This gear takes the drive from a model servo's motor, at up to 2,610 rpm. It spins on a fixed 1.5 mm steel pin and rests on a 3.4 mm thrust face, the datum for heights. The deck around is at -0.25, with a groove 0.2 mm deeper between radii of 2.0 and 3.6 mm. Its partners share an axis 9.0 mm away: a 9-tooth brass pinion (module 0.3, 20 deg, shift +0.45) from -0.35 to 1.25, and above it the 49-tooth wheel to be driven (module 0.3, 25 deg, shift -0.25) from 1.15 to 3.05. Another gear on the same pin rests on top of this one at 3.3. Torque at stall is 0.022 N m, for seconds, in light grease. Yearly need is 100,000.

Height is scarce here. The driven wheel starts at 1.15, so this gear's own wheel can be only 0.9 mm thick if 0.25 mm is to stay clear. That is enough: 0.022 N m at 7.65 mm radius is 2.9 N on the teeth.

The centres give 51 teeth for the wheel, 15.6 mm across, and 11 for the pinion. The pinion runs up to 3.3, where its end carries the next gear. Between its roots and the 1.53 mm bore there is 0.58 mm of acetal.

Both sets of teeth are moulded in one piece, which keeps them concentric, and acetal needs no bush on steel. The gate goes under the wheel, beside the thrust face. A 0.9 mm wheel has no depth for a proper well, so the well is 0.15 mm deep and any stub left standing runs in the deck's groove.

The model, in FreeCAD:

```python
"""First gear."""

import FreeCAD as App
import Part
from FreeCAD import Vector
from math import acos, cos, hypot, pi, radians, sin, sqrt, tan

FINE_LEAD_IN = 0.15
RUNNING_PLAY = 0.03
MESHES = (
    (0.3, 20, 9, 51, 0.45, 0.05, 0.9),
    (0.3, 25, 11, 49, 0.25, 0.04, 1.9),
    (0.5, 25, 9, 27, 0.2, 0.05, 3.6),
    (0.65, 25, 9, 25, 0.2, 0.07, 5.6),
)
FACES = [mesh[-1] for mesh in MESHES]
GEAR_GAP = 0.25
DECK_Z = -4  # top of the gear deck, from the case's upper seam, as are the three heights below; the gear itself is drawn from the thrust face, z = 0
GEAR_1_Z = DECK_Z + GEAR_GAP
GEAR_2_Z = GEAR_1_Z + FACES[0] + GEAR_GAP
GEAR_3_Z = GEAR_2_Z + FACES[1] + GEAR_GAP
PIN_D = 1.5
GEAR_BORE = PIN_D + RUNNING_PLAY
DISH_DRAFT = 10
GATE_1_R = 2.8
GATE_WELL_D = 1.6
GATE_1_DEPTH = 0.15


def peg(place, d, start, end, draft):
    """Round boss or hole, d across at the height start, narrowing toward the height end."""
    x, y = place
    base, axis = Vector(x, y, start), Vector(0, 0, end - start)
    length = abs(end - start)
    if draft:
        return Part.makeCone(d / 2, d / 2 - length * tan(radians(draft)), length, base, axis)
    return Part.makeCylinder(d / 2, length, base, axis)


def socket(place, d, start, end, lead, draft=0):
    """Hole with a lead-in chamfer at its mouth."""
    hole = peg(place, d, start, end, draft)
    mouth = peg(place, d + 2 * lead, start, start + (1.5 if end > start else -1.5) * lead, 45)
    return hole.fuse(mouth)


def tip_radius(module, teeth, shift):
    return module * (teeth / 2 + 1 + shift)


def tooth_outline(z, module, pressure_angle, teeth, shift, thinning, phase):
    """Involute teeth; one arc, tangent to both flanks, forms each root. At phase 0 a tooth points to +y, at 0.5 a gap."""
    pressure = radians(pressure_angle)
    base, tip = module * teeth / 2 * cos(pressure), tip_radius(module, teeth, shift)
    root = tip - 2.25 * module

    def involute(angle):
        return tan(angle) - angle

    def half_angle(r):
        at_pitch = (pi / 2 + 2 * shift * tan(pressure) - thinning / module) / teeth
        return at_pitch + involute(pressure) - involute(acos(min(base / r, 1)))

    def polar(r, angle):
        return Vector(r * cos(angle), r * sin(angle), z)

    def root_arc(centre):
        """Radius of the circle in a gap that touches both flanks, and the radius on the gear at which it does."""
        gap = pi / teeth - half_angle(centre)
        roll = sqrt(max(centre**2 - base**2, 0)) - base * gap
        if roll > 0:
            return base * gap, hypot(base, roll)
        gap = pi / teeth - half_angle(base)
        return centre * sin(gap), centre * cos(gap)

    arc_r = 0
    for _ in range(30):
        arc_r, foot = root_arc(root + arc_r)
    start = max(base, foot)
    radii = [start + (tip - start) * (k / 4) ** 1.5 for k in range(5)]
    pitch = 2 * pi / teeth
    edges = []
    for n in range(teeth):
        middle = pi / 2 + (n + phase) * pitch
        sides = []
        for side in (-1, 1):
            flank = [polar(r, middle + side * half_angle(r)) for r in radii]
            curve = Part.BSplineCurve()
            curve.interpolate(flank)
            rising = [curve.toShape()]
            if foot < start:
                rising = [Part.LineSegment(polar(foot, middle + side * half_angle(foot)), flank[0]).toShape()] + rising
            sides.append(rising)
        tip_arc = Part.Arc(*[polar(tip, middle + side * half_angle(tip)) for side in (-1, 0, 1)]).toShape()
        gap_arc = Part.Arc(polar(foot, middle + half_angle(foot)), polar(root, middle + pitch / 2), polar(foot, middle + pitch - half_angle(foot))).toShape()
        edges += sides[0] + [tip_arc] + sides[1][::-1] + [gap_arc]
    return Part.Face(Part.Wire(edges))


def pinion_outline(z, mesh, phase=0.0):
    module, pressure_angle, teeth, _, shift, *_ = MESHES[mesh]
    return tooth_outline(z, module, pressure_angle, teeth, shift, 0, phase)


def wheel_outline(z, mesh, phase=0.0):
    module, pressure_angle, _, teeth, shift, backlash, _ = MESHES[mesh]
    return tooth_outline(z, module, pressure_angle, teeth, -shift, backlash, phase)


length = GEAR_3_Z - GEAR_1_Z
wheel = wheel_outline(0, 0).extrude(Vector(0, 0, FACES[0]))
pinion = pinion_outline(FACES[0], 1).extrude(Vector(0, 0, length - FACES[0]))
gear = wheel.fuse(pinion).removeSplitter()
gear = gear.cut(peg((GATE_1_R, 0), GATE_WELL_D, 0, GATE_1_DEPTH, DISH_DRAFT))
gear = gear.cut(socket((0, 0), GEAR_BORE, length, 0, lead=FINE_LEAD_IN))

result = gear.removeSplitter()
Part.show(result)
```
